The largest opening in a ground robot's deck is closed by a flat aluminium lid, 474 × 768 × 3 mm with 8 mm corners, and the joint must keep out dust and hose jets (IP65). Twenty-two M6 screws, each with an O-ring under its head that seals its hole, hold the lid, 13 mm in from its edge: five evenly spaced along each short side and eight along each long one. Under the lid at every screw lies a steel washer, 12 mm across and 1.6 thick, which sets the gap to the deck. The deck's opening stays at least 26 mm inside the lid's edge all round. Crews take the lid off outdoors, and the washers mustn't get lost. Design the seal; 120 a year.

The washers fix the gap at 1.6 mm, so the seal has to be thicker and soft. I choose closed-cell foam 2.4 mm thick. Tightening squeezes it by a third, and the washers stop it from being crushed further.

It is one frame with the lid's outline and a band 26 mm wide, so there are no joints at the corners to leak. Die cutting from sheet makes the outline, the opening and all the holes in one stroke.

The holes are 11.8 mm for the 12 mm washers. The foam grips them, and since its adhesive back stays on the deck, the washers stay there too when the lid comes off. The screws run down the middle of the band, which leaves 7.1 mm of foam on each side of a hole, so the seal passes unbroken both inside and outside the screws.

CAD program (CadQuery, mm):

```python
"""Main gasket."""

import cadquery as cq

MAIN_LID = (474, 768, 26, 5, 8)
LID_R = 8
GASKET_T, GASKET_HOLE = 2.4, 11.8  # foam squeezed by a third; its holes grip the washers


def lid_screws(lid):
    length, width, band, nx, ny = lid
    return [((i / (nx - 1) - 0.5) * (length - band), (j / (ny - 1) - 0.5) * (width - band)) for i in range(nx) for j in range(ny) if i in (0, nx - 1) or j in (0, ny - 1)]


lid = MAIN_LID
t = GASKET_T

length, width, band = lid[:3]
opening = (
    cq.Workplane("XY")
    .rect(length - 2 * band, width - 2 * band)
    .extrude(t)
    .edges("|Z")
    .fillet(LID_R)
)
plate = (
    cq.Workplane("XY")
    .rect(length, width)
    .extrude(t)
    .edges("|Z")
    .fillet(LID_R)
    .cut(opening)
    .faces(">Z")
    .workplane(origin=(0, 0, t))
    .pushPoints(lid_screws(lid))
    .hole(GASKET_HOLE)
)

result = plate
```
